The most heavily loaded gear of a cheap RC steering servo, free on a fixed 1.0 mm pin. Heights from the servo's underside.
- Rests on another gear's end at 18.73. A cover boss 2.9 mm across (3.0 at its root) comes down to 25.17; the ceiling is at 26.7.
- Driven at 7.2 centres by an acetal pinion: 11 teeth, module 0.3, 25°, shift +0.4, tips 4.04, from 22.8 to 26.25. Ratio 38:11, backlash 0.04.
- Drives the acetal output wheel at 8.8 centres: 22 teeth, module 0.55, 25°, no shift, tips 12.9, from 18 to 22.8. Ratio 22:10, backlash 0.05. Its hub, 5.84 across, carries on upward.
- 28 N at the output teeth in stalls of up to a second; 186 rpm free; greased.
- 100,000 needed yearly.

Ten teeth have to pass 28 N over 4 mm of face: 28 / (4 × 0.55 × 0.24) = 53 MPa at the root, and more in the fillet. Unfilled acetal has too little left over, so I mould this gear in 30% glass-filled nylon and round the roots fully. Grease has to limit the wear on its acetal mates.

The pinion hangs down beside the output wheel, and the 38-tooth wheel lies above it. At 11.44 mm over the tips it passes the output's hub with 0.16 mm to spare, so it can't grow.

The wheel is 3.35 mm thick, and solid it would sink as it cooled. A dish 1.8 deep leaves a fairly even rim, web and hub. The hub is hollowed to 1.3 mm below the wheel's top to receive the cover's boss, so the gear uses the height up to the ceiling and is still held down. Three gates feed the sunk hub, so the flows meet before they reach the teeth.

The model, in CadQuery:

```python
"""Third gear. Its wheel lies on top, and its pinion hangs down into the output gear. A sunk hub in the dished wheel takes the gates.
The model's z = 0 is the gear's lower end, 18.8 above the servo's underside."""

import math
import cadquery as cq


class Stage:
    def __init__(self, module, pinion, wheel, pressure_angle, centres, shift, pinion_tip, wheel_tip, backlash):
        self.module, self.pinion, self.wheel = module, pinion, wheel
        self.pressure_angle, self.centres, self.shift = pressure_angle, centres, shift
        self.pinion_tip, self.wheel_tip, self.backlash = pinion_tip, wheel_tip, backlash


DRAFT = 0.5
ROOT_R = 0.3
LEAD_IN = 0.3
OUTPUT_CENTRES, PIN_CENTRES, TIP_CLEARANCE = 8.8, 7.2, 0.25  # the clearance is in modules
STAGE_3 = Stage(0.3, 11, 38, 25, PIN_CENTRES, 0.4, 4.04, 11.44, 0.04)
STAGE_4 = Stage(0.55, 10, 22, 25, OUTPUT_CENTRES, 0, 6.66, 12.9, 0.05)
GEAR_PLAY = 0.03
PIN_D = 1
GEAR_GAP = 0.25
GEAR_1_Z, WHEEL_1_W, WHEEL_2_W, MESH_4_W, GEARS_TOP = 15.7, 0.8, 1.8, 4, 26.4
DISH_D, DISH_DEPTH, HUB_3_D, HUB_3_BORE, HUB_3_DEPTH = 7.6, 1.8, 5.4, 3.3, 1.3
GATE_SINK = 0.25
SLOPE = math.tan(math.radians(DRAFT))
GEAR_2_Z = GEAR_1_Z + WHEEL_1_W + GEAR_GAP
GEAR_3_Z = GEAR_2_Z + WHEEL_2_W + GEAR_GAP
WHEEL_4_TOP = GEAR_3_Z + MESH_4_W
WHEEL_3_Z = WHEEL_4_TOP + GEAR_GAP
GEAR_BORE = PIN_D + GEAR_PLAY
UP = cq.Vector(0, 0, 1)
DOWN = cq.Vector(0, 0, -1)


def boss(d, height, z, direction=UP):
    """A round boss or cored hole with draft, d across at its free end."""
    root, end = d / 2 + 2 * SLOPE * height, d / 2
    return cq.Workplane(obj=cq.Solid.makeCone(root, end, height, cq.Vector(0, 0, z), direction))


def involute(angle):
    return math.tan(angle) - angle


def teeth(stage, count, shift, tip_d, mate_tip_d, turn):
    """Involute teeth whose flanks blend into one full arc at the root; one of them points along the angle turn."""
    module, alpha = stage.module, math.radians(stage.pressure_angle)
    base_r, tip_r = module * count / 2 * math.cos(alpha), tip_d / 2
    root_r = stage.centres - mate_tip_d / 2 - module * TIP_CLEARANCE
    half_at_base = (math.pi / 2 + 2 * shift * math.tan(alpha) - stage.backlash / module / 2) / count + involute(alpha)

    def pressure(r):
        return math.acos(min(base_r / r, 1))

    def half(r):
        return math.degrees(half_at_base - involute(pressure(r)))

    def arc_bottom(r):
        """The lowest radius of the arc that is tangent to both flanks of a gap at r."""
        gap = math.pi / count - math.radians(half(r))
        return r * (math.cos(gap) - math.sin(gap) * math.tan(math.pi / 4 - (gap + pressure(r)) / 2))

    def point(r, angle):
        return r * math.cos(math.radians(angle)), r * math.sin(math.radians(angle))

    foot_r = root_r
    for halving in range(1, 25):
        foot_r += math.copysign(module / 2 ** halving, root_r - arc_bottom(foot_r))
    radii = [foot_r + (tip_r - foot_r) * (k / 4) ** 1.5 for k in range(5)]
    pitch = 360 / count
    plan = cq.Workplane("XY").moveTo(*point(foot_r, turn - half(foot_r)))
    for middle in (turn + k * pitch for k in range(count)):
        plan = (
            plan.spline([point(r, middle - half(r)) for r in radii[1:]], includeCurrent=True)
            .threePointArc(point(tip_r, middle), point(tip_r, middle + half(tip_r)))
            .spline([point(r, middle + half(r)) for r in reversed(radii[:-1])], includeCurrent=True)
            .threePointArc(point(root_r, middle + pitch / 2), point(foot_r, middle + pitch - half(foot_r)))
        )
    return plan.close()


def pinion_teeth(stage, toward):
    """A stage's pinion, with a tooth toward its wheel."""
    return teeth(stage, stage.pinion, stage.shift, stage.pinion_tip, stage.wheel_tip, toward)


def wheel_teeth(stage, toward):
    """A stage's wheel, shifted to suit the centre distance, with a gap toward its pinion."""
    alpha, mean_count = math.radians(stage.pressure_angle), (stage.pinion + stage.wheel) / 2
    working_angle = math.acos(stage.module * mean_count * math.cos(alpha) / stage.centres)
    shift = (involute(working_angle) - involute(alpha)) * mean_count / math.tan(alpha) - stage.shift
    return teeth(stage, stage.wheel, shift, stage.wheel_tip, stage.pinion_tip, toward + 180 / stage.wheel)


top = GEARS_TOP - GEAR_3_Z
pinion = pinion_teeth(STAGE_4, 0).extrude(WHEEL_3_Z - GEAR_3_Z)
wheel = wheel_teeth(STAGE_3, 180).extrude(GEARS_TOP - WHEEL_3_Z).translate((0, 0, WHEEL_3_Z - GEAR_3_Z))
dish = (
    boss(DISH_D, DISH_DEPTH, top, DOWN)
    .cut(boss(HUB_3_D, DISH_DEPTH - GATE_SINK, top - DISH_DEPTH))
    .faces("<Z").edges().fillet(ROOT_R)
)
gear = (
    pinion.union(wheel)
    .cut(dish)
    .cut(boss(HUB_3_BORE, HUB_3_DEPTH, top, DOWN))
    .faces("<Z").workplane(origin=(0, 0, 0))
    .cskHole(GEAR_BORE, GEAR_BORE + LEAD_IN, 2 * math.degrees(math.atan(1 / 2)))
)

result = gear
```
